- The last piece that keeps a helicopter's rotor blade from flying off. If it fails, the blade is lost.
- It lies on the end of a 10 mm spindle, under an M6 cap screw whose head is 10 mm across.
- Flush with the spindle's end is the thrust bearing's ring, 10 mm inside and 17.8 mm outside. The blade pulls this ring outward with 2.7 kN, and the washer must hold it.
- The ring stands still on the spindle. The blade grip around it turns back and forth, with a bore of 19.4 mm.
- Room along the spindle: 26 mm up to the blade's root. The screw head is 6 mm high.
- 240 a year.

The screw's head is just as wide as the hole in the bearing ring, so by itself it would hold nothing. The washer has to carry 2.7 kN from the ring across to the head, almost in pure shear.

At 2.5 mm thick, the sheared surface is π x 10 x 2.5 = 79 mm², which gives 34 MPa. That is low for 42CrMo4, as it should be where a failure loses the blade. Washer and head together take 8.5 of the 26 mm.

The outside is 15 mm. Between the chamfers it covers about 78 mm² of the ring, at 35 MPa, and stays 2.2 mm clear of the moving grip all round. The 6.2 mm bore centres on the screw.

It is turned from bar, then hardened so that the head doesn't dig in and lose its preload.

CAD program (CadQuery, mm):

```python
"""Spindle washer."""

import cadquery as cq

WASHER_T = 2.5

washer = (
    cq.Workplane("XY")
    .circle(15 / 2)
    .circle(6.2 / 2)
    .extrude(WASHER_T)
    .edges("%CIRCLE")
    .chamfer(0.3)
)

result = washer
```
